We want a turnable rod that connects a foil band on a Leyden jar to the iron base, or stands well away from it.

Heights are from the base top. The rod fits a vertical socket of 5.1 mm bore, whose floor is at 1.5 mm and rim at 8 mm; the socket turns with it. The jar's axis is vertical, 47.8 mm from the socket's. The band covers heights 64 to 129 mm, and at 76 mm its radius is 24.3 mm. A 12 mm ball goes on the rod's tip. It is tapped M5, takes 5 mm of thread, and has its flat 4.9 mm from its centre. Touch the band near its lower edge. When turned away, the ball must clear the band by at least 35 mm, as the band may then be at 37.5 kV. A hand may push the ball with 10 N. Build quantity is 600 a year.

Turning a vertical rod moves nothing sideways, so the rod leans. It rises straight to a knee at 15 mm, then leans 22°. At 76 mm height the ball's centre is 61 × tan 22° = 24.6 mm off the axis.

That offset works both ways. Turned to about 33° from the line to the jar, the ball touches the band. Turned directly away, it clears the band by 47.8 + 24.6 − 24.3 − 6 = 42 mm.

I bend it from 5 mm ductile brass wire, which fills the socket, conducts and solders well, and nickel it. The bend radius is 15 mm, three diameters, so the wire does not crack or flatten. The straight part ends at about 12 mm, above the socket's rim, so the bend does not foul it.

A level 10 N push at the ball bends the rod at the rim with 10 × 68 = 680 Nmm, or 55 MPa over 12.3 mm³. The tip has 5 mm of M5 thread for the ball.

The model, in OpenSCAD:

```openscad
/* Band switch. */

$fn = 96;

BALL_GRIP = 5;
LEVER_D = 5;
COLLAR_T = 1.5;
SWITCH_Z = 76;
SWITCH_LEAN = 22;
SWITCH_KNEE = 15;
SWITCH_BEND = 15;
BALL_NUT_D = 12;
BALL_NUT_FLAT = sqrt(pow(BALL_NUT_D, 2) - pow(LEVER_D + 2, 2)) / 2;
SWITCH_ARM = (SWITCH_Z - SWITCH_KNEE) / cos(SWITCH_LEAN) - BALL_NUT_FLAT + BALL_GRIP;

bend_length = SWITCH_BEND * tan(SWITCH_LEAN / 2);
eps = 0.01;

// Places children at a distance from the knee along the leaning arm.
module along_arm(distance) {
    translate([0, 0, SWITCH_KNEE])
        rotate([0, SWITCH_LEAN, 0])
            translate([0, 0, distance])
                children();
}

module bend() {
    translate([SWITCH_BEND, 0, SWITCH_KNEE - bend_length])
        rotate([90, 0, 0])
            rotate([0, 0, 180 - SWITCH_LEAN])
                rotate_extrude(angle = SWITCH_LEAN)
                    translate([SWITCH_BEND, 0])
                        circle(d = LEVER_D);
}

union() {
    translate([0, 0, COLLAR_T])
        cylinder(d = LEVER_D, h = SWITCH_KNEE - bend_length - COLLAR_T + eps);
    bend();
    along_arm(bend_length - eps)
        cylinder(d = LEVER_D, h = SWITCH_ARM - bend_length + eps);
}
```
